Washdown spray must stay out of a servo motor's wiring room, whose opening is 118 mm square with 36 mm corner radii, in the middle of a 146 mm square face with 10.5 mm corner chamfers. A cast cover of the same outline closes it with six M5 screws at (±46, ±66.5) and (±66.5, 0) from the centre, and round each screw the cover has a stop ring 8 mm across that holds the two faces 1 mm apart. Bolt wells about 17.6 mm wide open into the face at 81 mm radius on the diagonals; the joint runs at up to about 105 °C, may be opened for service, and 2,000 seals are needed a year.

The stop rings fix the gap at 1 mm, so the seal has to be soft enough to fill it without bending the cover between screws. I cut it on a steel-rule die from closed-cell silicone sponge 1.5 mm thick. Closing squeezes it by a third, and silicone stands the heat.

Its inner edge follows the room's opening. Between that edge and the nearest screw hole 3.65 mm of sponge remains, so the sealing line runs inside every screw. The corners are left whole and cover the wells.

The six holes are 7.7 mm, a little under the 8 mm rings. The gasket grips them, which keeps it in place. The outline is 0.2 mm smaller a side than the castings, so the sponge does not start out proud of the joint.

The part in OpenSCAD (millimetres):

```openscad
// Cover gasket.

$fn = 192;

SIDE = 146;
CORNER = 10.5;
ROOM = 118; // the wiring room; the gasket seals along its edge, inside all screws and wells
ROOM_ROUND = 36;
GASKET_FREE = 1.5;
GASKET_HOLE = 7.7;
COVER_SCREW_EDGE = 66.5;
COVER_SCREW_SPREAD = 46;

eps = 0.01;

// Two places on top, two below, one midway on each side.
function cover_places(edge) = [
    for (way = [1, -1], x = [-COVER_SCREW_SPREAD, COVER_SCREW_SPREAD]) [x, way * edge],
    [edge, 0],
    [-edge, 0]
];

COVER_SCREW_PLACES = cover_places(COVER_SCREW_EDGE);

module octagon(side, corner) {
    hull() {
        square([side, side - 2 * corner], center = true);
        square([side - 2 * corner, side], center = true);
    }
}

module rounded_square(side, r) {
    offset(r = r) square(side - 2 * r, center = true);
}

module gasket() {
    difference() {
        linear_extrude(GASKET_FREE)
            offset(r = 1) offset(delta = -1) octagon(SIDE - 0.4, CORNER);

        translate([0, 0, -eps])
            linear_extrude(GASKET_FREE + 2 * eps) {
                rounded_square(ROOM, ROOM_ROUND);
                for (xy = COVER_SCREW_PLACES)
                    translate(xy) circle(d = GASKET_HOLE);
            }
    }
}

gasket();
```
